- Push key on top of a floor robot; two in each robot, 120,000 a year.
- Datum: the circuit board's upper face, z up.
- Tact switch on the board: plunger 3.5 mm in diameter with a 0.15 mm chamfer, top at z = 13, travel 0.25 mm. The key should stay on it.
- Housing: a 16 mm hole from z = 14.9 to 17.9.
- Top cover, fitted afterwards: a 13.6 mm hole from z = 17.9 to 20.9. The key has to stand slightly proud of it and must not come out.
- A hard push of a thumb, taken as 50 N, must not break it.
- Dust, and damp fingers.

The key is a 13 mm cap, which leaves a 0.3 mm seam in the cover, and its top stands 0.4 mm proud, with a rounded edge to feel for. A flange of 15.2 mm at its foot passes the housing's hole but not the cover's, so the cover traps it. The flange lies 0.6 mm below the cover, and the full 0.25 mm of travel stays free.

A stem of 5 mm reaches down from the cap. Its socket grips the plunger for 3 mm, 0.04 mm tight, and ends at an upright web that rests on the plunger's top. Under 50 N the web's lower edge, 0.8 mm thick and 3.2 mm long within the plunger's chamfer, sees 50 / (0.8 x 3.2) ≈ 20 MPa, which ABS bears.

The cap is hollow, with a 1.4 mm top and a 1.3 mm skirt, to keep the show face from sinking. A 6 mm stem that rests on the plunger with a step, under a 2.4 mm bore, would spoil this: its wall would be 1.9 mm thick where it meets the top, against the 0.9 mm or so (two thirds of the top) that it may have, and a sunken ring would show. So the bore above the socket is 3.4 mm wide, and the web crosses it from the cap's top down to the plunger; the stem's wall and the web, which thickens upward with its draft, are both about 0.9 mm thick at the top. ABS moulds with a good surface, and the mould parts under the flange, out of sight.

The model, in build123d:

```python
"""Key."""

from functools import cache
from build123d import *

DRAFT, LEAST_DRAFT = 1, 0.6  # degrees; the second on tall walls
PRESS = 0.04
TOP_Z = 81.5
KEY_D = 13
KEY_H = 5.2
TACT_H = 13
BOARD_Z, BOARD_T = 59, 1.6
BOARD_TOP = BOARD_Z + BOARD_T


def disc(d, at=(0, 0)):
    with BuildSketch() as sketch:
        with Locations(at):
            Circle(d / 2)
    return sketch.sketch


def rect(x0, x1, y0, y1):
    with BuildSketch() as sketch:
        with Locations(((x0 + x1) / 2, (y0 + y1) / 2)):
            Rectangle(abs(x1 - x0), abs(y1 - y0))
    return sketch.sketch


def drafted(sketches, z0, z1, draft=DRAFT):
    """The extrusions of sketches from z0 to z1, narrowing by their draft."""
    out = []
    for face in (face for sketch in (sketches if isinstance(sketches, list) else [sketches]) for face in sketch.faces()):
        solid = Solid.extrude(face.moved(Location((0, 0, z0))), (0, 0, z1 - z0))
        walls = [wall for wall in solid.faces() if abs(wall.normal_at().Z) < 0.5]
        out.append(solid.draft(walls, Plane((0, 0, z0), z_dir=(0, 0, z1 - z0)), draft) if draft else solid)
    return out


def pad(sketches, z0, z1, draft=DRAFT):
    add(drafted(sketches, z0, z1, draft))


def pocket(sketches, z0, z1, draft=DRAFT):
    add(drafted(sketches, z0, z1, draft), mode=Mode.SUBTRACT)


def holes(points, d, z0, z1, draft=0):
    pocket([disc(d, at) for at in points], z0, z1, draft)


def bosses(points, d, z0, z1, draft=LEAST_DRAFT):
    pad([disc(d, at) for at in points], z0, z1, draft)


@cache
def make_key():
    top = TOP_Z + 0.4 - BOARD_TOP
    with BuildPart() as key:
        pad(disc(KEY_D), top - 4, top)
        fillet(key.edges().group_by(Axis.Z)[-1], 0.8)
        pad(disc(KEY_D + 2.2), top - KEY_H, top - 4)  # the top cover traps this flange
        holes([(0, 0)], KEY_D - 2.6, top - KEY_H, top - 1.4, DRAFT)
        bosses([(0, 0)], 5, top - 1, TACT_H - 3)
        holes([(0, 0)], 3.5 - PRESS, TACT_H - 3, TACT_H)
        pocket(disc(3.4) - rect(-2, 2, -0.4, 0.4), TACT_H, top - 1.4, LEAST_DRAFT)  # leaves a web that rests on the plunger
    return key.part


result = make_key()
```
